A warehouse truck's overhead guard stands on two steel posts, each bolted against the inner face of a body side plate. Guard and body are both weldments, so the gap between post and plate is nominally 1.9 mm but differs from truck to truck. Design the piece that fills it. Three M16 bolts cross the gap in a vertical row, 80 mm apart, through 17.5 mm holes in the side plate. The post's face is 55 mm wide, centred on the bolts. It starts 35 mm below the lowest bolt and runs on upward past the highest. The joint is clamped hard, sees vibration indoors, and must not work loose. We need 240 a year.

The piece only has to carry clamping pressure across a gap that changes, so it is a flat plate cut from sheet. The thickness can then be picked from stock gauges once the real gap has been measured. The nominal gauge is 1.9 mm. DC01 is enough, since the load is plain compression, and zinc keeps rust out of the joint.

It is 55 mm wide to match the post's face, and 230 mm high, which is 35 mm beyond each end bolt. All three bolts therefore press on full metal. The holes are 17.5 mm, the same as in the side plate, so the shim never decides where the post sits. They are closed holes, not open slots: a shim can't slip out if a bolt slackens. The price is that the bolts must come out to change it. Laser cutting suits 240 a year without a tool.

The part in CadQuery (millimetres):

```python
"""Post shim.

Drawn where it sits on the truck: x runs forward from the truck's tail, y up from the floor, and z through the sheet.
The lowest bolt is at (642.5, 1010).
"""

import cadquery as cq

T2 = 1.9
SHIM = T2
POST_Y = (615, 670)


def grid(us, vs):
    return [(u, v) for u in us for v in vs]


POST_BOLTS = grid((sum(POST_Y) / 2,), (1010, 1090, 1170))
t = SHIM

result = (
    cq.Workplane("XY")
    .moveTo(POST_Y[0], POST_BOLTS[0][1] - 35)
    .lineTo(POST_Y[1], POST_BOLTS[0][1] - 35)
    .lineTo(POST_Y[1], POST_BOLTS[-1][1] + 35)
    .lineTo(POST_Y[0], POST_BOLTS[-1][1] + 35)
    .close()
    .pushPoints(POST_BOLTS)
    .circle(17.5 / 2)
    .extrude(t)
)
```
